In a tool changer's oil-filled gearbox, a rack swings a vertical arm shaft through 270 degrees by way of this part, while the shaft slides 115 mm up and down through it. Heights count from the rack's axis. The rack has module 2 teeth of 20 degrees, its pitch line 18 mm from the shaft's axis; its teeth are centred on that axis, 15 mm wide at the tips and 22 mm at the roots. The shaft is an 18 mm square with its corners turned to 22 mm. The part enters from above through a 44 mm bore, rests on a shoulder at -15.1 mm, runs in a 40 mm bronze bush from 55 to 85 mm and is held down by a cap at 85 mm. Torque reaches 60 N m. The yearly need is 120.

The pitch line fixes 18 teeth of module 2. At 60 N m the tooth force is 60 / 0.018 = 3.3 kN, and one tooth on 15 mm of width sees about 360 N/mm². That calls for 42CrMo4, nitrided because teeth, square and journal all slide.

Gear and journal are one turned piece. The teeth run from -15 to 10 mm: they cover all but the last millimetre of the rack's teeth, and their lower end rests on the shoulder. The top stops at 84.9 mm, which gives 0.2 mm of end play in all.

The square bore is only as long as the teeth, so torque passes straight from teeth to shaft. Its corners leave 3.8 mm under the tooth roots. Above it the bore is 24 mm round, which clears the shaft and lets the broach through.

Between teeth and the 40 mm journal, a 30 mm neck lies just below the tooth roots, so the hob can run out.

The part in build123d (millimetres):

```python
"""Swing pinion."""

import math
from build123d import *

ARM_SHAFT_D = 40
CAM_BOX_STEP = 1885
ARM_SQUARE = 18
ARM_SQUARE_R = 2.5
CAM_Z = 1800
BACKLASH = 0.1
SWING_BACKLASH = 0.03
RACK_MODULE = 2
SWING_TEETH = 18
SWING_TEETH_Z = (-15, 10)
ADD = Mode.ADD
CUT = Mode.SUBTRACT
RIGHT = (1, 0, 0)
BACK = (0, 1, 0)
UP = (0, 0, 1)
SIDES = (-1, 1)
WAY = {"X": RIGHT, "Y": BACK, "Z": UP}


def across(axis, at):
    """The sketch plane square to an axis. Its coordinates are y, z for X; x, z for Y; x, y for Z."""
    return {"X": Plane.YZ.offset(at), "Y": Plane.XZ.offset(-at), "Z": Plane.XY.offset(at)}[axis]


def either(*offsets, about=0):
    return [about + s * v for v in offsets for s in SIDES]


def polar(radius, angle, about=(0, 0)):
    return about[0] + radius * math.cos(math.radians(angle)), about[1] + radius * math.sin(math.radians(angle))


def oblong(us, vs, r=0):
    return [(us[0], vs[0], r), (us[1], vs[0], r), (us[1], vs[1], r), (us[0], vs[1], r)]


def outline(points):
    """A face within the corners (u, v), rounded where a radius follows."""
    if sum(p[0] * q[1] - q[0] * p[1] for p, q in zip(points, [*points[1:], points[0]])) < 0:
        points = points[::-1]
    corners, turns = [Vector(p[0], p[1]) for p in points], []
    for k, corner in enumerate(corners):
        r = points[k][2] if len(points[k]) > 2 else 0
        a, b = (corners[k - 1] - corner).normalized(), (corners[(k + 1) % len(corners)] - corner).normalized()
        half = math.radians(a.get_angle(b)) / 2
        turns.append([corner + a * (r / math.tan(half)), corner + (a + b).normalized() * (r / math.sin(half) - r), corner + b * (r / math.tan(half))] if r else [corner])
    edges = []
    for turn, after in zip(turns, [*turns[1:], turns[0]]):
        if len(turn) == 3:
            edges.append(Edge.make_three_point_arc(*turn))
        if (turn[-1] - after[0]).length > 1e-6:
            edges.append(Edge.make_line(turn[-1], after[0]))
    return Face(Wire(edges))


def prism(axis, span, *outlines, mode=ADD):
    """Extrudes outlines along an axis, over the span."""
    extrude([across(axis, min(span)) * outline(o) for o in outlines], max(span) - min(span), dir=WAY[axis], mode=mode)


def rod(axis, span, d, *centres, mode=ADD):
    """Round bosses or holes along an axis."""
    discs = [across(axis, min(span)) * Pos(*c) * Face(Wire.make_circle(d / 2)) for c in centres or [(0, 0)]]
    extrude(discs, max(span) - min(span), dir=WAY[axis], mode=mode)


def turned(profile, mode=ADD):
    """Revolves a profile of (diameter, z) about z."""
    revolve(Plane.XZ * outline([(p[0] / 2, *p[1:]) for p in profile]), Axis.Z, mode=mode)


def gear(module, teeth, zs, first=0, backlash=BACKLASH):
    """Spur teeth of 20 degrees about z, the first at the angle `first`."""
    pitch = module * teeth / 2
    base, root, tip = pitch * math.cos(math.radians(20)), pitch - 1.25 * module, pitch + module
    involute = lambda r: math.degrees(math.tan(math.acos(base / r)) - math.acos(base / r))
    flank = [(r, 90 / teeth - math.degrees(backlash / 2 / pitch) + involute(pitch) - involute(r)) for r in (max(base, root + 0.1 * module), pitch, tip)]
    edges = []
    for k in range(teeth):
        middle, foot = first + 360 * k / teeth, flank[0][1]
        up, down = ([polar(r, middle + s * half) for r, half in flank] for s in SIDES)
        gap = [down[0], polar(root, middle + foot), polar(root, middle + 360 / teeth - foot), polar(flank[0][0], middle + 360 / teeth - foot)]
        edges += [Edge.make_three_point_arc(*up), Edge.make_three_point_arc(up[2], polar(tip, middle), down[2]), Edge.make_three_point_arc(*down[::-1]), *map(Edge.make_line, gap, gap[1:])]
    extrude(Pos(0, 0, zs[0]) * Face(Wire(edges)), zs[1] - zs[0], dir=UP)


neck, top = SWING_TEETH_Z[1], CAM_BOX_STEP - CAM_Z - 0.1
with BuildPart() as pinion:
    gear(RACK_MODULE, SWING_TEETH, SWING_TEETH_Z, backlash=SWING_BACKLASH)
    turned([(0, neck), (30, neck), (30, neck + 20), (ARM_SHAFT_D, neck + 20), (ARM_SHAFT_D, top - 1), (ARM_SHAFT_D - 2, top), (0, top)])
    rod("Z", (neck, top), 24, mode=CUT)
    prism("Z", SWING_TEETH_Z, oblong(either(ARM_SQUARE / 2), either(ARM_SQUARE / 2), ARM_SQUARE_R), mode=CUT)

result = pinion.part
```
